A small tractor steers by bending in the middle about one vertical pin. This is that pin.

Datum: top face of the upper ear, z up.
- Upper ear: z = 0 to −20. Lower ear: z = −247 to −267. Both have 45.3 mm holes.
- Between them turns a tube with two greased bronze bushes of 45 mm bore (about 44.93 mm once pressed in), centred about 39 and 229 mm below the datum.
- The bushes push with about 30 kN each, in opposite directions; bumps double that.
- Steering swings 40° each way, in dirt.
- The pin must not creep up or down in the ears, and must come out upward with hand tools. Two M10 tapped holes in the upper ear, at x = ±25, y = −38, are free for this.
- Hoses pass 30 mm above the upper ear.
- 25 a year.

Wear in the bushes and bending between bush and ear set the material. I turn the pin from 42CrMo4, harden its surface to 54 HRC below the upper end, and grind it to 44.85 mm. That is 0.15 mm under the bore of the loose bushes and about 0.08 mm under it once they are pressed in, so that it still turns freely with grease.

An ear stands 29 mm from its bush centre and takes about 23 kN: 23 kN × 29 mm / 8,860 mm³ = 75 MPa, or 150 MPa in a bump.

For holding, a 6.3 mm groove, 35 mm in diameter, begins level with the ear's top. A 6 mm plate on the two M10 bolts enters it from the side, so the pin can't rise or drop. It can still turn, since the groove is round. The groove lies outside the loaded length.

The pin is 284 mm long. It ends flush with the lower ear and stands 17 mm above the upper one, clear of the hoses. A longer chamfer at the bottom guides it through the bushes.

CAD program (build123d, mm):

```python
"""King pin."""

from functools import cache
from build123d import *

FRAME_Z = 400
YOKE_T = 20
SHAFT_D, SHAFT_BUSH = 45, (45, 51, 30, 58, 3)  # the bushes before pressing in: bore, outside, length, flange, flange thickness
HEAD_TUBE_L = 220
HEAD_END_PLAY = 1
EAR_Z = (FRAME_Z - SHAFT_BUSH[4] - YOKE_T, FRAME_Z + HEAD_TUBE_L + SHAFT_BUSH[4] + HEAD_END_PLAY)
KEEPER_T = 6
KEEPER_GROOVE_D = 35
KING_PIN_L = 284
CUT_PLAY = 0.3
FIT_PLAY = 0.15


def outline(*corners):
    """A face through corners (x, y), or (x, y, radius) where they are rounded."""
    with BuildSketch() as face:
        Polygon(*[corner[:2] for corner in corners], align=None)
        for x, y, radius in (corner for corner in corners if len(corner) == 3):
            fillet(face.vertices().sort_by_distance((x, y, 0))[0], radius)
    return face.sketch


def half_section(*corners):
    """The half section (radius, z) of a round piece about z."""
    return Plane.XZ * outline(*corners)


@cache
def make_king_pin():
    """Its keeper lies in the groove at z = 0."""
    r, low, groove = (SHAFT_D - FIT_PLAY) / 2, EAR_Z[0] - EAR_Z[1] - YOKE_T, KEEPER_T + CUT_PLAY
    top = low + KING_PIN_L
    with BuildPart() as pin:
        revolve(half_section((0, low), (r - 1, low), (r, low + 2), (r, 0), (KEEPER_GROOVE_D / 2, 0), (KEEPER_GROOVE_D / 2, groove), (r, groove),
                             (r, top - 1), (r - 1, top), (0, top)), Axis.Z)
    return pin.part


result = make_king_pin()
```
